Stones and stems scrape along the outside of a tracked machine's running gear, where the screws of its rollers stand out. Each screw head needs protection.

- Twelve heads are M20 socket screws, 30 across and 20 high; two are M16, 24 across and 16 high. One design should serve all.
- They sit on flat faces of weldable structural steel. The nearest edge of that face is 47 mm from an M20 screw's axis, and just under 30 mm from an M16 screw's.
- The track's edge lies at least 70 mm out from the face. Nothing may stand beyond it.
- A hexagon key must reach the screw, and the screw must come out, with the guard in place.
- Mud, water, knocks from any side.
- Fourteen a machine, 560 a year.

Knocks come from every side and the key comes from the front, so a short piece of tube is enough. It is sawn from stock S235 tube, 45 mm outside with a 5 mm wall, and welded on round the screw. At 560 a year one saw cut per piece is hard to beat.

The 35 mm bore clears the larger head by 2.5 mm all round, so the screw comes out past it. The smaller head has 5.5 mm.

A length of 50 mm stands 30 mm above the taller head, so a stem sliding along rides on the tube and not on the screw. It still ends at least 20 mm inside the track's edge. The outside leaves 24 mm to the edge of the face at the larger screws and 7 mm at the smaller, room for a bead all round.

The model, in build123d:

```python
"""Bolt guard."""

import functools
import math
from build123d import *

S235 = "mild steel S235"
BLACK = "#1b1d24 paint"


def sin(angle):
    return math.sin(math.radians(angle))


def cos(angle):
    return math.cos(math.radians(angle))


def tan(angle):
    return math.tan(math.radians(angle))


def polar(reach, angle, about=(0, 0)):
    return about[0] + reach * cos(angle), about[1] + reach * sin(angle)


def heading(a, b):
    return math.degrees(math.atan2(b[1] - a[1], b[0] - a[0]))


BOLT_GUARD, BOLT_GUARD_D, BOLT_GUARD_WALL = 50, 45, 5


def listed(title, make, **entry):
    make = functools.cache(make)
    make.title, make.entry = title, entry
    return make


def title_of(make):
    return make.__name__.removeprefix("make_").replace("_", " ").capitalize()


def made(material, finish, **more):
    return lambda make: listed(title_of(make), make, folder=make.__name__.removeprefix("make_"), material=material, finish=finish, **more)


def rounded(points):
    """A closed wire through corners (u, v) or (u, v, radius)."""
    corners, turns = [Vector(p[0], p[1]) for p in points], []
    for k, (here, point) in enumerate(zip(corners, points)):
        if len(point) < 3 or not point[2]:
            turns.append((here, here))
            continue
        back, on = (corners[k - 1] - here).normalized(), (corners[(k + 1) % len(points)] - here).normalized()
        half, r = back.get_angle(on) / 2, point[2]
        turns.append((here + back * (r / tan(half)), here + (back + on).normalized() * (r / sin(half) - r), here + on * (r / tan(half))))
    edges = []
    for k, turn in enumerate(turns):
        run = turn[0] - turns[k - 1][-1]
        assert run.dot(corners[k] - corners[k - 1]) > -1e-6, f"the radii before {points[k]} overlap"
        if run.length > 1e-6:
            edges.append(Edge.make_line(turns[k - 1][-1], turn[0]))
        if len(turn) == 3:
            edges.append(Edge.make_three_point_arc(*turn))
    return Wire(edges)


def profile(outline, holes=None, slots=(), windows=(), plane=Plane.XZ):
    """A sketch: an outline (or a diameter), less holes {d: spots}, slots (from, to, width) and windows."""
    with BuildSketch(plane) as sketch:
        if isinstance(outline, list):
            add(Face(rounded(outline)))
        else:
            Circle(outline / 2)
        for d, spots in (holes or {}).items():
            with Locations(*spots):
                Circle(d / 2, mode=Mode.SUBTRACT)
        openings = [*windows, *(slot(*s) for s in slots)]
        if openings:
            add([Face(rounded(opening)) for opening in openings], mode=Mode.SUBTRACT)
    return sketch.sketch


def slot(a, b, width):
    way, reach = heading(a, b), width / math.sqrt(2)
    return [(*polar(reach, way + turn, end), width / 2) for end, turn in ((b, -45), (b, 45), (a, 135), (a, 225))]


def tube_section(d, wall, plane=Plane.XY):
    return profile(d, {d - 2 * wall: [(0, 0)]}, plane=plane)


@made(S235, BLACK)
def make_bolt_guard():
    with BuildPart() as part:
        extrude(tube_section(BOLT_GUARD_D, BOLT_GUARD_WALL), BOLT_GUARD)
    return part.part


result = make_bolt_guard()
```
